For the forefingers, a gamepad-style remote has a key at each top corner, 400,000 a year in all. The key pushes straight in on a switch whose 3.5 mm button moves 0.25 mm at 1.6 N. Outward from the button's face, the shell's wall begins at 1.7 mm and ends at 3.4 mm. The window in it is 17.5 × 4.9 mm, and the button's axis lies in the middle of its length but 0.75 mm below the middle of its height. The key is put in from inside before the shells close, and must stay captive afterwards.

A long key on one small button wants to tip. The window alone can't stop that, since 0.25 mm a side in a wall 1.7 mm thick still lets the key lean about 9° along its length; the flange behind the wall does. The body is 17 × 4.4 mm, with 0.25 mm to spare on every side.

It stands 1.7 mm out of the wall, enough for a finger to find, and its outer edges are rounded 1.2 mm. At the inner end a flange 1.3 mm thick runs 1.5 mm past the body at both ends. That makes it 20 mm long against a 17.5 mm window, so the key can't come out. Behind the wall it has 0.4 mm of play, so it doesn't hold the switch down. Pushed at one end, the key tips only about 2° before the flange's other end meets the wall, and then the button goes in.

A solid block 5.1 mm deep would sink as it cools. Two pockets from the inside leave walls of 1.3 mm and a 1.5 mm roof. Between them stays a web 0.8 mm wide, which the draft widens to 0.88 mm at the roof. That is about 0.6 times the roof's thickness, the rule against sink marks. A web 2.4 mm wide would give the button more to bear on, but at 1.6 times the roof it could let the middle of the face sink. The button bears on the thin web and on the long wall below it.

The pockets and the flange draw one way, so a plain injection mould does it. ABS gives the hard, smooth face.

CAD program (build123d, mm):

```python
"""Shoulder key. Drawn along Z, from its inner face."""

import math
from build123d import *

LEAST_DRAFT = 0.6
PAD_WALL = 1.7
SHOULDER_SIZE = (17, 4.4)
SHOULDER_OUT = 1.7
SHOULDER_FLANGE = 1.3
UP = (Align.CENTER, Align.CENTER, Align.MIN)


def slope(degrees):
    return math.tan(math.radians(degrees))


def ring_of(points):
    return Wire.make_polygon([Vector(*p) for p in points])


def rib(x0, x1, y0, y1, root, tip, draft=LEAST_DRAFT):
    """A block that narrows from its root to its tip."""
    (x0, x1), (y0, y1), lean = sorted((x0, x1)), sorted((y0, y1)), abs(tip - root) * slope(draft)
    return Solid.make_loft([ring_of([(x0 + d, y0 + d, z), (x1 - d, y0 + d, z), (x1 - d, y1 - d, z), (x0 + d, y1 - d, z)]) for d, z in ((0, root), (lean, tip))], True)


SHOULDER_BACK = -PAD_WALL - 0.4 - SHOULDER_FLANGE  # the key's inner face, from the outer face of the shell's wall

length, height = SHOULDER_SIZE
with BuildPart() as key:
    Box(length + 3, height - 0.6, SHOULDER_FLANGE, align=UP)
    add(rib(-length / 2, length / 2, -height / 2, height / 2, 0, SHOULDER_OUT - SHOULDER_BACK))
    fillet(key.faces().sort_by(Axis.Z)[-1].edges(), 1.2)
    # two pockets; the web between them is about 0.6 of the roof's thickness, so that the face doesn't sink
    add([rib(side * 0.4, side * (length / 2 - 1.3), -height / 2 + 1.3, height / 2 - 1.3, 0, SHOULDER_OUT - SHOULDER_BACK - 1.5) for side in (-1, 1)], mode=Mode.SUBTRACT)

result = key.part
```
